Design the shaft of a small stepper motor. It carries an aluminium rotor hub between two bronze bearings and a steel pinion outside the front one. Both have to be fixed by pressing alone.

Positions are from the shaft's rear end:
- rear bearing: 2.50 mm bore, to 2.4 mm
- hub: 2.50 mm bore, from 3.4 to 12.9 mm
- front bearing: 2.50 mm bore, from 13.4 to 16.0 mm
- pinion: 2.35 mm bore, from 16.1 to 22.2 mm

The hub goes on first. Then the front bearing is lowered over the shaft, and the pinion comes last. Torque reaches 50 mN m, and in a jam the pinion's teeth push sideways with 20 N at 18.8 mm. It runs at 188 rpm for the life of a home printer. We make 300,000 a year.

The order of assembly sets the diameters: whatever grips the pinion must first pass through a 2.50 mm bearing.

So the pinion's seat is a straight knurl of 2.43 mm over its crests and 6.2 mm long. It bites 0.08 mm into the 2.35 mm bore and still clears the bearing. It starts at 16.0 mm, just where the bearing ends. The hub's knurl is 2.58 mm, from 4.9 to 10.9 mm, again with 0.08 mm of bite, and lies wholly between the bearings.

The journals are 2.47 mm, for 0.03 mm of running play. The shaft is 420 stainless, cropped and pointed from wire, knurled, hardened and then ground on the journals only. Hard, smooth journals spare the bronze.

Strength isn't critical. At the front bearing's face the jam bends the shaft by 20 x 2.8 = 56 N mm, or about 45 MPa. The length is 22.2 mm, with 0.3 mm chamfers to lead both ends in.

CAD program (FreeCAD, mm):

```python
"""Shaft. Two ground journals, a knurl for the hub between them, and one for the pinion at the end."""

import FreeCAD as App
import Part
from FreeCAD import Vector

PLATE = 0.8
HALF_H = 6.7  # one stator half
LEAD_IN = 0.3
BUSH_BORE = 2.5
BUSH_FLANGE_H = 0.6
SHAFT_D = BUSH_BORE - 0.03
HUB_BORE, PINION_BORE = 2.5, 2.35  # reamed
KNURL_BITE, HUB_KNURL_L, PINION_KNURL_L = 0.08, 6.0, 6.2  # straight knurls on the shaft; the pinion's passes through the bush
MOUNT_Z = BUSH_FLANGE_H
MID_Z = MOUNT_Z + PLATE + HALF_H
SHAFT_Z, SHAFT_L = 0.2, 22.2


def turned(points):
    """A section of (radius, height) points, revolved about Z."""
    section = Part.makePolygon([Vector(r, 0, z) for r, z in points + points[:1]])
    return Part.Face(section).revolve(Vector(0, 0, 0), Vector(0, 0, 1), 360)


HUB_KNURL_Z = [MID_Z - SHAFT_Z + side * HUB_KNURL_L / 2 for side in (-1, 1)]  # from the shaft's rear end
PINION_KNURL_Z = SHAFT_L - PINION_KNURL_L

# The knurls are plain cylinders over their crests
journal, hub, pinion = SHAFT_D / 2, (HUB_BORE + KNURL_BITE) / 2, (PINION_BORE + KNURL_BITE) / 2
start, end = HUB_KNURL_Z
shaft = turned([(0, 0), (journal - LEAD_IN, 0), (journal, LEAD_IN), (journal, start), (hub, start), (hub, end),
                (journal, end), (journal, PINION_KNURL_Z), (pinion, PINION_KNURL_Z),
                (pinion, SHAFT_L - LEAD_IN), (pinion - LEAD_IN, SHAFT_L), (0, SHAFT_L)])

result = shaft
Part.show(result)
```
